Please design the part that holds a pair of thrust bearings in a pump drive. Take the bulkhead's rear face as datum. The bearings sit in a 22 mm bore in it. A steel shim, 22 mm outside and 16 mm inside, lies on their outer rings, and its rear face is 1.5 mm inside the datum. The shim is chosen at assembly, so your part must seat on the bulkhead and nip the rings at the same time.

Four M4 threads are on a 29.5 mm circle. A lock nut 15 mm across its corners turns with the screw through the middle and must stay clear. The surrounding room is 38.2 mm in diameter, and a rotating 19 mm coupling begins 8.7 mm behind the datum. Thrust is rearward: 325 N in service, 1,400 N in a stall. We build 1,500 a year.

The thrust pulls this part off the bulkhead, so it is a flanged ring on four M4 screws, 350 N each in a stall. I turn it from 6061-T6 bar, spigot first, then drill it.

The spigot is 21.95 mm in diameter, which centres it in the 22 mm bore, and 1.5 mm long, so it meets the shim just as the flange seats. The bore is 18 mm and leaves 1.5 mm round the lock nut's corners. With the edges broken, the spigot's end still has about 86 mm², so 1,400 N gives 16 MPa, low for this alloy.

The flange is 37 mm across, inside the 38.2 mm room. It is 4 mm thick; with 4 mm screw heads on it, the stack ends 8 mm behind the bulkhead, 0.7 mm short of the coupling. The heads also lie outside the coupling's diameter.

The model, in build123d:

```python
"""Bearing retainer.

X runs forward from the flange's rear face; the bulkhead's rear face, the datum, is at x = 4, and the spigot points to +X.
"""

import math
from build123d import *

EDGE = 0.3  # broken edge
SPIGOT_PLAY = 0.05
CLEAR = {2: 2.2, 2.5: 2.9, 3: 3.4, 4: 4.5, 5: 5.5}  # clearance holes for metric screws, by thread size
BEARING_D = 22
RETAINER_D, RETAINER_T, RETAINER_SPIGOT, RING_CLEAR_D, RETAINER_PCD = 37, 4, 1.5, 18, 29.5


def polar(radius, angle):
    return radius * math.cos(math.radians(angle)), radius * math.sin(math.radians(angle))


RETAINER_SCREWS = [polar(RETAINER_PCD / 2, a) for a in (0, 90, 180, 270)]


def chamfered(outside, inside):
    """Outer and inner outline as (x, diameter), with their chamfers cut."""
    ring = [*outside, *reversed(inside)]
    flat = [Vector(corner[0], corner[1] / 2) for corner in ring]
    cut = []
    for k, corner in enumerate(ring):
        here, neighbours = flat[k], (flat[k - 1], flat[(k + 1) % len(ring)])
        points = [here + (other - here).normalized() * corner[2] for other in neighbours] if len(corner) == 3 else [here]
        cut.append([(p.X, 2 * p.Y) for p in points])
    return sum(cut[: len(outside)], []), sum(cut[len(outside) :], [])[::-1]


def half_section(outside, inside=None):
    """The sketch that a round piece is revolved from."""
    outer, inner = chamfered(outside, inside or [(outside[0][0], 0), (outside[-1][0], 0)])
    with BuildSketch() as sketch:
        Polygon(*[(x, d / 2) for x, d in inner + outer[::-1]], align=None)
    return sketch.sketch


def facing(x, way, spots):
    """Planes at the (y, z) spots of a face at x that looks forward (1) or back (-1)."""
    return [Plane((x, y, z), (0, 1, 0), (way, 0, 0)) for y, z in spots]


RETAINER_L = RETAINER_T + RETAINER_SPIGOT
RETAINER_OUTSIDE = [(0, RETAINER_D, EDGE), (RETAINER_T, RETAINER_D, EDGE), (RETAINER_T, BEARING_D - SPIGOT_PLAY), (RETAINER_L, BEARING_D - SPIGOT_PLAY, EDGE)]
RETAINER_INSIDE = [(0, RING_CLEAR_D), (RETAINER_L, RING_CLEAR_D, EDGE)]

with BuildPart() as retainer:
    revolve(half_section(RETAINER_OUTSIDE, RETAINER_INSIDE), Axis.X)
    with Locations(*facing(0, -1, RETAINER_SCREWS)):
        Hole(CLEAR[4] / 2)

result = retainer.part
```
